- Closes the open back of a robot's upper arm, over two driver boards and their wires. Service staff take it off and put it back.
- Datum: the flat seam on the arm's back, on the line between two joint axes 266 mm apart.
- It continues the arm's outside: a 94 mm tube whose ends round off to joints of 108 and 96 mm.
- At each end the arm has a rebate 3 mm deep, with outer radii of 46.8 and 42.3 mm about the axes.
- M2.5 countersunk screws come through the arm's side walls at 41 and 238 mm from the first axis, 8 mm past the seam. The pockets behind those walls are 20 mm wide and 15 mm deep, with flats 41 mm either side of the centre plane.
- The drives' tails stand up to 24.5 mm out of the seam, a standoff that holds the wires 30.6 mm, and the wires bow out to about 34 mm.
- Knocks and leaning hands; dry workshop. 500 a year.

The shape is a doubly curved shell with features inside its edge, which moulding gives in one shot. ABS takes knocks, and a 2.5 mm wall follows the arm's skin. Where the tongues and lips join it, the plastic is 5 to 6 mm thick, which lengthens the cooling and leaves sink marks outside. A trace of blowing agent in the ABS and a fine texture on the tool must keep them faint.

The screws come from the sides, so the cover needs threads that reach in behind the metal. Four tongues, 10 mm wide and 3.7 thick, stand 13 mm past the seam. Each has a 3.5 mm hole for a brass M2.5 insert, because threads cut in ABS would wear out with repeated service. The holes are drilled in a jig after moulding, so the tool needs no side cores for them.

The screws hold only near the joints' inner sides, and the rounded ends could spring outward. A half-ring lip at each end, 1.3 mm thick and 2.5 deep, therefore stands in the arm's rebate. It has 0.3 mm of play at its rim and 0.5 at its tip, so the seam closes first.

The part in build123d (millimetres):

```python
"""Upper cover. The origin lies on axis 2, the first of the arm's two axes, 2 mm outside the seam. X points into the arm, Y to axis 3."""

import functools
import math
from build123d import *

UPPER_LENGTH = 266  # axis 2 to axis 3
UPPER_LEG = 83  # from the upper arm's centre line to the seams of axes 2 and 3
SHOULDER_R = 54
UPPER_R = 47
ELBOW_R = 48
THROAT = 6  # radius inside each bend
UPPER_FULL = 0.87
COVER_WALL = 2.5
MOULD_DRAFT = 1
SEAM = 1.7
UPPER_SPLIT = 2
TONGUES = (41, UPPER_LENGTH - 28)  # y of the upper cover's screws
TONGUE_X, TONGUE_Z, TONGUE_W, TONGUE_T, TONGUE_END = 10, 41, 10, 4, 15
UPPER_LIPS = (46.5, 42)
LIP_T = 1.3
LIP_H = 2.5
INSERT_D = 3.5
X, Y, Z = Vector(1, 0, 0), Vector(0, 1, 0), Vector(0, 0, 1)


def slope(degrees):
    return math.tan(math.radians(degrees))


def eased(corners):
    """An outline in which each corner (u, v, c) is chamfered by c."""
    points = []
    for before, corner, after in zip(corners[-1:] + corners[:-1], corners, corners[1:] + corners[:1]):
        if len(corner) == 2:
            points.append(corner)
        else:
            for other in (before, after):
                share = corner[2] / math.dist(other[:2], corner[:2])
                points.append(tuple(corner[i] + (other[i] - corner[i]) * share for i in (0, 1)))
    return points


def turned(corners):
    """A half section (radius, z) revolved about Z."""
    with BuildPart() as part:
        with BuildSketch(Plane.XZ):
            Polygon(*eased(corners), align=None)
        revolve(axis=Axis.Z)
    return part.part


def barrel(radius, start, end):
    way = Vector(end) - Vector(start)
    return Solid.make_cylinder(radius, way.length, Plane(start, x_dir=way.cross(Z), z_dir=way))


def bend(rx, ry, full, wall):
    """The elbow from a leg of radius rx along X into one of radius ry along Y, less a wall: round at both ends, oval between."""
    px, py, rx, ry, pull = ry + THROAT, rx + THROAT, rx - wall, ry - wall, 0.55 * (THROAT + wall)
    throat = [(px, rx), (px - pull, rx), (ry, py - pull), (ry, py)]
    crown = [(px, -rx), (px - full * (px + ry), -rx), (-ry, py - full * (py + rx)), (-ry, py)]
    halves = [Face.make_bezier_surface([[(*a, 0), (*a, 2 * side * w), (*b, 2 * side * w), (*b, 0)] for a, b, w in zip(throat, crown, (rx, rx, ry, ry))],
                                       [[3, 1, 1, 3]] * 4) for side in (1, -1)]
    ends = [Face(Wire(Shell(halves).edges().filter_by(plane))) for plane in (Plane.YZ, Plane.XZ)]
    return Solid(Shell(halves + ends)).fix()


def c_link(radius, length, first, second, full, wall):
    """A tube along Y with a bend toward +X at each end; first and second are those ends' (radius, leg)."""
    past = 1 if wall > 0 else 0
    with BuildPart() as part:
        add(barrel(radius - wall, (0, first[0] + THROAT), (0, length - second[0] - THROAT)))
        for at, (end_r, leg) in ((Location(), first), (Pos(0, length) * Rot(180, 0, 0), second)):
            add(at * bend(end_r, radius, full, wall))
            add(at * barrel(end_r - wall, (radius + THROAT, 0), (leg - SEAM / 2 + past, 0)))
    return part.part


@functools.cache
def upper_skin(wall=0):
    return c_link(UPPER_R, UPPER_LENGTH, (SHOULDER_R, UPPER_LEG), (ELBOW_R, UPPER_LEG), UPPER_FULL, wall)


def on_web(split, y, z=0):
    """A place in the cover's seam, with Z out of the arm and X across it, along the part's -Z."""
    return Plane((split, y, z), x_dir=-Z, z_dir=-X).location


def cover_ends(split, length):
    """On both axes of an arm, in the cover's seam, with Y toward the arm's end."""
    return on_web(split, 0), on_web(split, length) * Rot(0, 0, 180)


def tongues():
    """The upper cover's four tongues, which reach in behind the casting's wall."""
    with BuildPart() as part:
        for y in TONGUES:
            for side in (1, -1):
                with BuildSketch(Plane((TONGUE_END, y, side * (TONGUE_Z - TONGUE_T / 2 - 0.1)), x_dir=Y, z_dir=-X)):
                    Rectangle(TONGUE_W, TONGUE_T - 0.3)
                extrude(amount=40, taper=-0.6)
        add(upper_skin(COVER_WALL / 2), mode=Mode.INTERSECT)
    return part.part


def lips(skin, split, length, radii):
    """Half a ring at each end of a cover, which stands in the casting's rebate."""
    with BuildPart() as part:
        for at, r in zip(cover_ends(split, length), radii):
            add(at * turned([(r - LIP_T, -LIP_H), (r, -LIP_H, 0.5), (r, 0), (r + 5, 0), (r + 5, 15), (r - LIP_T - 15 * slope(MOULD_DRAFT), 15)]))
        with Locations((split, length / 2)):
            Box(40, length, 2 * SHOULDER_R, mode=Mode.SUBTRACT)
        add(skin(COVER_WALL / 2), mode=Mode.INTERSECT)
    return part.part


def upper_cover_moulding():
    with BuildPart() as part:
        add(upper_skin())
        add(upper_skin(COVER_WALL), mode=Mode.SUBTRACT)
        split(bisect_by=Plane.YZ.offset(UPPER_SPLIT), keep=Keep.BOTTOM)
        add(tongues())
        add(lips(upper_skin, UPPER_SPLIT, UPPER_LENGTH, UPPER_LIPS))
    return part.part


with BuildPart() as part:
    add(upper_cover_moulding())
    with Locations([(TONGUE_X, y) for y in TONGUES]):
        Hole(INSERT_D / 2)

result = part.part
```
